- Job: set the 0.3 mm working gap of a motor's holding brake. The pieces round it add up differently in each motor, so a fitter gauges the stack and picks a thickness between 0.2 and 0.8 mm.
- Place: between a flat steel ring, 110 mm outside and 70 inside, and the brake's body, 125 mm across.
- The body's spigot, 69.6 mm, passes through the middle.
- Four M5 screws pass on a 90 mm circle at 0°, 90°, 180° and 270°, with about 3.5 kN each. A 4 mm dowel passes on the same circle at 22.5°.
- The joint must carry 40 Nm of brake torque.
- 3000 a year over all thicknesses.

Only the thickness matters here, so the part is flat sheet in stainless 304, which comes in fine steps of thickness and needs no coating that would alter it. It is laser cut: one program serves every thickness, where a punch would want a different die clearance for each.

The shim has the outline of the steel ring, 110 by 70 mm, and so supports the brake evenly on all the face it has. The nominal piece is 0.46 mm.

Five equal holes of 5.5 mm take the screws and the dowel. The dowel's hole is loose on purpose: the dowel locates the brake, and the shim only has to lie there. The torque goes through by friction, 4 x 3500 x 0.15 x 0.045 = 94.5 Nm against the 40 needed.

CAD program (CadQuery, mm):

```python
"""Gap shim."""

import math
import cadquery as cq

CLEARANCE = {3: 3.4, 4: 4.5, 5: 5.5, 8: 9}
BOSSES = 8
BOSS_CIRCLE = 90
RETAINER_D = 110
RETAINER_BORE = 70
GAP_SHIM_T = 0.46  # chosen from 0.2 to 0.8 to set the brake's gap
BRAKE_DOWEL_ANGLE = 22.5


def polar(radius, angle):
    return radius * math.cos(math.radians(angle)), radius * math.sin(math.radians(angle))


def bolt_circle(diameter, count, start=0):
    return [polar(diameter / 2, start + 360 * k / count) for k in range(count)]


BRAKE_SCREWS = bolt_circle(BOSS_CIRCLE, BOSSES // 2)
BRAKE_DOWEL_AT = polar(BOSS_CIRCLE / 2, BRAKE_DOWEL_ANGLE)


def make_gap_shim():
    """Under the brake's body. It is chosen by depth gauge while the shield lies open: pole face to the bearing's inner ring, against armature to the shaft's shoulder."""
    return (
        cq.Workplane("XY")
        .circle(RETAINER_D / 2)
        .circle(RETAINER_BORE / 2)
        .extrude(GAP_SHIM_T)
        .faces(">Z")
        .workplane(origin=(0, 0, 0))
        .pushPoints([*BRAKE_SCREWS, BRAKE_DOWEL_AT])
        .hole(CLEARANCE[5])
    )


result = make_gap_shim()
```
